The floor of a robot's control cabinet closes a welded tube frame with an inside opening of 568 x 274 mm, and nine cables leave through it in screwed glands: one M32, one M25, two M20, two M16 and three M12, with nuts of 41, 32, 26, 22 and 18 mm across flats. From the opening's centre, an upright bar 6 mm thick stands on the floor across the full depth, 3 to 9 mm to the left, and carries part of a 20 kg equipment plate; the equipment hangs to the right of it, and below the floor the cables run off to the left, side by side. The cabinet stands in a dusty welding shop, and 60 are built a year.

A flat sheet is enough, because the bar spans the full depth and hands its load to the edges. I use 2 mm S235, laser-cut to 568 x 274 mm and welded into the frame.

The layout of the glands is the real work. All nine holes lie right of the bar, on the side of the equipment that they serve. From front to rear their centres are at least 9 mm apart, so each cable runs off to the left in a lane of its own. Each hole is 0.5 mm larger than its thread.

The largest, Ø32.5, is 125 mm right and 96 mm back, which leaves room behind it for its 41 mm nut. The holes are staggered rather than set in rows. That keeps at least 6 mm between the corners of neighbouring nuts, while the centres take up only 93 x 139 mm.

A separate gland for each cable lets every one seal on a round jacket, which a shared opening would not.

The part in OpenSCAD (millimetres):

```openscad
// Cabinet floor.

$fn = 96;

floor_t = 2;
cabinet = [628, 334, 960];
cabinet_tube = 30;
gland_for = [[4, 12], [5, 12], [7, 16], [10, 20], [12, 20], [14, 25], [18, 32]];  // by the cable's diameter
glands = [  // one for each cable, in its floor
    [4, [32, 125]],   // earth
    [5, [62, 116]],   // door
    [18, [125, 96]],  // motor
    [7, [78, 80]],    // stop
    [7, [50, 64]],    // panel
    [14, [120, 48]],  // encoder
    [10, [72, 30]],   // feeder
    [12, [125, 6]],   // mains
    [5, [85, -14]]    // light
];

cabinet_in = [cabinet[0] - 2 * cabinet_tube, cabinet[1] - 2 * cabinet_tube];

function gland(d) = [for (g = gland_for) if (g[0] == d) g[1]][0];

// A flat plate on z = 0; holes: [diameter, place].
module plate(w, h, t, holes = []) {
    linear_extrude(t)
        difference() {
            square([w, h], center = true);
            for (hole = holes)
                translate(hole[1])
                    circle(d = hole[0]);
        }
}

plate(cabinet_in[0], cabinet_in[1], floor_t,
      holes = [for (g = glands) [gland(g[0]) + 0.5, g[1]]]);
```
